A submerged pump should draw only through its filter. Design the seal between its sheet-steel housing and the housing's cover.

- The housing's rim is a bare 1 mm edge, 140 x 232 mm outside with 20 mm corners.
- The cover is a shallow pan, 141 x 233 mm inside with 20.5 mm corners. It fits over the rim, centred on it. Its face runs into its walls with a bend of 1.8 mm inside radius.
- When the cover is screwed on, its inner face stands 3.2 mm from the rim.
- The rim is not quite flat.
- The seal must stay with the cover when that is taken off to clean the pump.
- The cover's inlet holes reach 31 mm to each side of its centre and 83 mm below it, and must stay open.
- It lies in water-based cleaner with some oil and fuel, at room temperature.
- One per washer, 20,000 washers a year.

The rim is a thin and not quite flat edge, so the seal must be soft enough for it to sink in. I choose closed-cell nitrile foam: closed cells do not let fluid through, and nitrile stands oil and fuel.

The foam is 5 mm thick and is squeezed to 3.2 mm, or by 36 %. That 1.8 mm of squeeze keeps it in touch where the rim lies a little low.

The ring is 141 x 233 mm outside with 20.5 mm corners, so the cover's walls locate it. The rim then meets it between 0.5 and 1.5 mm from its outer edge. That is over the cover's bend, which rises 0.55 mm behind the foam at the rim's outer side. The squeeze there grows to 2.35 mm, or 47 %, which so soft a foam still takes. The band is 8 mm wide, to give its adhesive backing a hold on the cover. Its opening, 125 x 217 mm, leaves the inlet holes clear.

A steel-rule die cuts it in one piece, so there is no joint to leak.

The model, in build123d:

```python
"""Cover gasket. The housing's rim sinks into it, so that the pump draws through the filter only."""

from build123d import *

HOUSING_W = 140
HOUSING_H = 232
HOUSING_R = 20
GASKET_BAND = 8
COVER_PLAY = 0.5
COVER_SEAL, COVER_SEAL_T = (HOUSING_W + 2 * COVER_PLAY, HOUSING_H + 2 * COVER_PLAY, HOUSING_R + COVER_PLAY), 5


def band(length, width, radius, t):
    with BuildPart() as gasket:
        with BuildSketch():
            RectangleRounded(length, width, radius)
            offset(amount=-GASKET_BAND, mode=Mode.SUBTRACT)
        extrude(amount=t)
    return gasket.part


result = band(*COVER_SEAL, COVER_SEAL_T)
```
